Design the driven gear that turns a robotic hand at its wrist by 49.5 degrees each way, with ten 0.8 mm lines passing up through its middle. Take the lower end of its teeth as zero height. An 11-tooth pinion (module 1.125, 20 degrees, profile shift +0.3) drives it at 17.44 mm centre distance, up to height 15.4, and it must give 20/11 of the pinion's torque: 1.78 N m at stall. It turns on a fixed hollow spindle, 13.3 mm in diameter, that ends at 17.1 and widens by 1.2 mm in radius at its foot; a second bearing, 18.5 mm in bore, surrounds it from 15.7 to 19.6. Above a washer that ends at 20.6, the hand's clevis has a socket 11.5 mm deep, 18.5 mm round and 15.7 across two flats, with a radial screw at 27.6. It runs greased, indoors; 20 a year.

Twenty teeth give the ratio, and a profile shift of -0.3 matches the pinion's at this centre distance. The tooth force at stall is 1.78 N m / 11.25 mm = 158 N.

The bearing sits inside the teeth, where that force acts, so the wheel does not tilt. Its bore is drilled to 13.5 mm and leaves about 2.7 mm of rim under the tooth roots. The pressure on the spindle is about 0.9 MPa. A cone at the bore's mouth clears the spindle's wider foot and thins the rim to about 1.5 mm there.

Above the teeth the hub is 18.3 mm round for the second bearing, then has flats 15.5 mm apart that carry the torque into the clevis. The screw only keeps it from pulling out. The bore narrows to 10 mm for the lines and opens in a rounded 12 mm mouth, so that they leave without an edge.

It is printed solid in PLA, upright, in 0.15 mm layers. The teeth's lower ends are bevelled by 1 mm, because they slide into the pinion as the wrist is closed.

CAD program (CadQuery, mm):

```python
"""Wrist wheel. It runs on the fixed spindle for the width of its teeth, and its hub runs in the second bearing above them. The lower end of the teeth, the brief's zero height, is at z = 242.9 here."""

from math import acos, cos, pi, radians, sin, tan
import cadquery as cq

PLAY = 0.3
PILOT = {2.2: 1.7, 2.5: 1.9, 2.9: 2.3, 3: 2.3}  # for screws that cut their own thread
DRUM_TOP = 262.5
MODULE = 1.125
WHEEL_TEETH = 20
SHIFT = 0.3
BACKLASH = 0.24
WHEEL_ADDENDUM = 1
TOOTH_LEAD = 1
ROOT_FLARE = (0.15, 0.6)  # how much of each gap the roots fill, half way down and at the floor
GEAR_Z = 242.9
GEAR_TOP = 258.3
HUB_D, HUB_FLATS, HUB_BORE, HUB_TOP, BEARING_PLAY = 18.3, 15.5, 10, 274.9, 0.2  # the bores are drilled, and run greased
SPINDLE_D = 13.3
SPINDLE_TOP = 260
SPINDLE_ROOT = (1.2, 2)
OUTLET_D, OUTLET_H = 12, 4  # the hub's rounded mouth
WASHER_T = 1
NECK_Z = DRUM_TOP + WASHER_T
CLEVIS_SCREW_Z = 270.5


def levels(low, high, count=7):
    return [low + (high - low) * k / (count - 1) for k in range(count)]


def tip_radius(teeth, shift, addendum):
    return MODULE * (teeth / 2 + shift + addendum)


def gear_outline(teeth, shift, addendum, z, first):
    """Involute teeth of 20 degrees with flared roots; the first points along the angle first."""
    pitch = MODULE * teeth / 2
    base, tip, root = pitch * cos(radians(20)), tip_radius(teeth, shift, addendum), pitch - (1.25 - shift) * MODULE
    involute = lambda r: tan(acos(base / r)) - acos(base / r)
    half = lambda r: (MODULE * (pi / 2 + 2 * shift * tan(radians(20))) - BACKLASH / 2) / 2 / pitch + involute(pitch) - involute(r)
    polar = lambda r, angle: (r * cos(angle), r * sin(angle))
    knee, foot = (half(base) + share * (pi / teeth - half(base)) for share in ROOT_FLARE)
    sketch = cq.Workplane("XY", origin=(0, 0, z)).moveTo(*polar(root, radians(first) - foot))
    for k in range(teeth):
        mid, step = radians(first) + 2 * pi * k / teeth, 2 * pi / teeth
        rising, falling = ([polar(r, mid + side * half(r)) for r in levels(base, tip, 5)] for side in (-1, 1))
        sketch = (
            sketch.threePointArc(polar((root + base) / 2, mid - knee), rising[0])
            .spline(rising[1:], includeCurrent=True)
            .lineTo(*falling[-1])
            .spline(falling[-2::-1], includeCurrent=True)
            .threePointArc(polar((root + base) / 2, mid + knee), polar(root, mid + foot))
            .threePointArc(polar(root - 0.1, mid + step / 2), polar(root, mid + step - foot))
        )
    return sketch.close()


def bevel(tip, z):
    """The ring that bevels the teeth's lower ends at z."""
    return (
        cq.Workplane("XZ")
        .polyline([(tip - TOOTH_LEAD, z), (tip + 1, z), (tip + 1, z + TOOTH_LEAD + 1)])
        .close()
        .revolve(360, (0, 0, 0), (0, 1, 0))
    )


r, journal, outlet, shoulder = HUB_BORE / 2, (SPINDLE_D + BEARING_PLAY) / 2, (OUTLET_D / 2, HUB_TOP), SPINDLE_TOP + 1

neck = cq.Workplane("XY", origin=(0, 0, GEAR_TOP)).circle(HUB_D / 2).extrude(NECK_Z - 0.1 - GEAR_TOP)
hub_plane = cq.Workplane("XY", origin=(0, 0, DRUM_TOP))
flats = hub_plane.rect(HUB_FLATS, 2 * HUB_D).extrude(HUB_TOP - DRUM_TOP)
hub = (
    cq.Workplane("XY", origin=(0, 0, DRUM_TOP))
    .circle(HUB_D / 2)
    .extrude(HUB_TOP - DRUM_TOP)
    .intersect(flats)
)

bore = (
    cq.Workplane("XZ")
    .moveTo(0, GEAR_Z)
    .lineTo(journal + SPINDLE_ROOT[0], GEAR_Z)
    .lineTo(journal, GEAR_Z + SPINDLE_ROOT[1])
    .lineTo(journal, shoulder)
    .lineTo(r, shoulder + journal - r)
    .lineTo(r, HUB_TOP - OUTLET_H)
    .tangentArcPoint(outlet, relative=False)
    .lineTo(0, HUB_TOP)
    .close()
    .revolve(360, (0, 0, 0), (0, 1, 0))
)
screw_hole = cq.Workplane("XZ", origin=(0, 0, CLEVIS_SCREW_Z)).circle(PILOT[2.9] / 2).extrude(-HUB_D)

wheel = (
    gear_outline(WHEEL_TEETH, -SHIFT, WHEEL_ADDENDUM, GEAR_Z, 180 / WHEEL_TEETH)
    .extrude(GEAR_TOP - GEAR_Z)
    .cut(bevel(tip_radius(WHEEL_TEETH, -SHIFT, WHEEL_ADDENDUM), GEAR_Z))
    .union(neck)
    .union(hub)
    .faces(">Z")
    .edges()
    .chamfer(PLAY)
    .cut(bore)
    .cut(screw_hole)
)

result = wheel
```
